- Carries one end region of a shaft that swings hook fingers under a carton, behind the moving jaw of a robot's clamp.
- Datum: the shaft's axis, level and parallel to the jaw plate.
- Jaw plate: 12 mm aluminium. Its back face is 19 mm from the axis and its lower edge 6 mm below it. The front is lined, so nothing may stand proud there.
- Round windows leave a solid strip of plate 39 mm wide at each bearer.
- Bush to be held: 23 mm outside, 20 mm long, for a 20 mm shaft. Its flange, 30 mm across and 1.5 mm thick, lies on the bearer's side.
- Load: about 400 N on each bearer, from half the carton and the finger cylinder. The shaft turns 85 degrees and back at every pick.
- Both bearers must line up. 400 a year; keep it light.

The load is small: 400 N over a 20 x 20 mm bush is about 1 MPa. Alignment and weight matter more, so I use 6061-T6, laser-cut from 20 mm plate. The two of a pair are reamed together once they are screwed to their jaw, and stay on it: two screws 16 mm apart would not bring the bores back into line.

At 20 mm thick it supports the bush over its whole length and fits the 39 mm strip. Round the 23 mm bore there are nearly 7 mm of metal to the outside, and 5 mm at the thinnest place, beside the lower screw's hole. That is ample for 400 N.

The foot runs from the jaw's lower edge to 43 mm above the shaft. There it takes two M6 screws, 19 and 35 mm up, put in from the front with sunk heads so that the lining lies flat. Screws also avoid a weld, which would soften this alloy. The foot's face is milled parallel to the bore's line.

Below the jaw's edge the body slopes away, and the outer corners are well rounded.

The part in FreeCAD (millimetres):

```python
"""Shaft bearer. About the finger shaft."""

import math
import FreeCAD as App
import Part
from FreeCAD import Vector

PITCH = {3: 0.5, 4: 0.7, 5: 0.8, 6: 1, 8: 1.25, 10: 1.5, 12: 1.75, 16: 2}
JAW_T = 10
JAW_BOTTOM = -378
BEARER_HOLES = (19, 35)
PIVOT = (29, -372)
BEARER_T = 20
BUSH_D = 23


def outline(points, thickness):
    """A flat shape, extruded up from z = 0; a third number rounds that corner."""
    corners = [Vector(p[0], p[1], 0) for p in points]
    solid = Part.Face(Part.makePolygon(corners + corners[:1])).extrude(Vector(0, 0, thickness))
    for x, y, radius in (p for p in points if len(p) > 2):
        middle = Vector(x, y, thickness / 2)
        solid = solid.makeFillet(radius, [e for e in solid.Edges if e.CenterOfMass.distanceToPoint(middle) < 0.001])
    return solid


def point(d, angle=140):
    """How far a drill's tip runs ahead."""
    return d / 2 / math.tan(math.radians(angle / 2))


def blind(place, way, d, depth):
    """A tapped hole that ends in its drill's point."""
    core, deeper = d - PITCH[d], depth + 3 * PITCH[d]
    thread = Part.makeCylinder(d / 2, depth, place, way)
    drill = Part.makeCylinder(core / 2, deeper, place, way)
    tip = Part.makeCone(core / 2, 0, point(core), place + way * deeper, way)
    return thread.fuse(drill).fuse(tip).removeSplitter()


face, low = JAW_T - PIVOT[0], JAW_BOTTOM - PIVOT[1]
bearer = outline([(face, low), (face, 43), (8, 43, 4), (19, 14, 12), (19, -19, 14), (-8, -19, 6)], BEARER_T)
bearer = bearer.cut(Part.makeCylinder(BUSH_D / 2, BEARER_T))
for y in BEARER_HOLES:
    bearer = bearer.cut(blind(Vector(face, y, BEARER_T / 2), Vector(1, 0, 0), 6, 15))

result = bearer.removeSplitter()
Part.show(result)
```
